Five leads, 4 to 6.5 mm thick, run through a steel tube in a robot's elbow and twist up to 190° each way, all day. They must never rub on steel or on a sharp edge where they enter.

The tube has a 47 mm bore. From its rear end the bore runs 74 mm forward, then opens to 49 mm for the last 4 mm. A fixed housing wall with a 56 mm hole begins 4 mm in front of the tube's rear end, and your part turns with the tube, so anything wider than the tube must stay behind that end. There the space is free but for a fixed motor, whose flat side lies 30 mm from the tube's axis. In the middle of the bore lies a 28 mm tube for another cable, and the leads need a ring at least 7 mm wide round it.

The sleeve goes in from the rear, with no access for screws or glue, and must stay put in storage at −20 °C. 400 a year.

Leads that twist all day want a slippery, hard-wearing wall, so I turn the sleeve from acetal. A 44 mm bore leaves (44 − 28) / 2 = 8 mm for the leads, and a wall of about 1.5 mm.

The outside is 47.1 mm, a light press in the 47 mm tube. Acetal shrinks more than steel: over 40 K it loses about 98 × 10⁻⁶ × 47 × 40 = 0.18 mm of fit, more than the press. The cold would free it, so the front end has a barb of 47.8 mm that springs out where the bore widens to 49 mm. Going in, the barb is squeezed by 0.8 / 47 = 1.7 %, which acetal stands. Its nose tapers to 46.2 mm to start it.

A collar of 57 mm stops against the tube's rear end and stays behind it, clear of the fixed wall. It reaches 28.5 mm from the axis, which leaves 1.5 mm to the motor. It also gives enough material for a 5 mm radius at the mouth, so the leads bend in over a round edge.

The part in FreeCAD (millimetres):

```python
"""Lead sleeve. Pressed into the tube of axis 4 from behind until its barb snaps out; the wrist's leads run in over its bell mouth and touch no steel.
z runs forward along the tube's axis, and the tube's rear end is at z = 196."""

import math
import FreeCAD as App
import Part
from FreeCAD import Vector

OUTPUT_4_X = 270
TUBE_4_BORE = 47
TUBE_4_REAR = 196
SLEEVE_4_BORE, BELL_D, BELL_R = 44, 57, 5  # the plastic sleeve in the tube of axis 4, and its bell mouth
SLEEVE_4_D = TUBE_4_BORE + 0.1
BARB_D = TUBE_4_BORE + 0.8
BARB_ROOM_X = OUTPUT_4_X


def lathe(edges):
    """Revolves a profile in the XZ plane about the z axis."""
    return Part.Face(Part.Wire(edges)).revolve(Vector(0, 0, 0), Vector(0, 0, 1), 360)


BELL_REAR, BARB_X, SLEEVE_4_END = TUBE_4_REAR - BELL_R - 3, BARB_ROOM_X + 0.2, OUTPUT_4_X + 4
SLEEVE_4 = [(SLEEVE_4_BORE / 2 + BELL_R, BELL_REAR),
            (BELL_D / 2 - 1, BELL_REAR), (BELL_D / 2, BELL_REAR + 1), (BELL_D / 2, TUBE_4_REAR), (SLEEVE_4_D / 2, TUBE_4_REAR), (SLEEVE_4_D / 2, BARB_X), (BARB_D / 2, BARB_X), (BARB_D / 2, BARB_X + 1),
            (TUBE_4_BORE / 2 - 0.4, SLEEVE_4_END), (SLEEVE_4_BORE / 2 + 0.6, SLEEVE_4_END), (SLEEVE_4_BORE / 2, SLEEVE_4_END - 3), (SLEEVE_4_BORE / 2, BELL_REAR + BELL_R)]

points = [Vector(r, 0, level) for r, level in SLEEVE_4]
reach = BELL_R * (1 - math.sqrt(0.5))
bell_middle = Vector(SLEEVE_4_BORE / 2 + reach, 0, BELL_REAR + reach)
bell = Part.Arc(points[-1], bell_middle, points[0]).toShape()

sleeve = lathe(Part.makePolygon(points).Edges + [bell])

result = sleeve
Part.show(result)
```
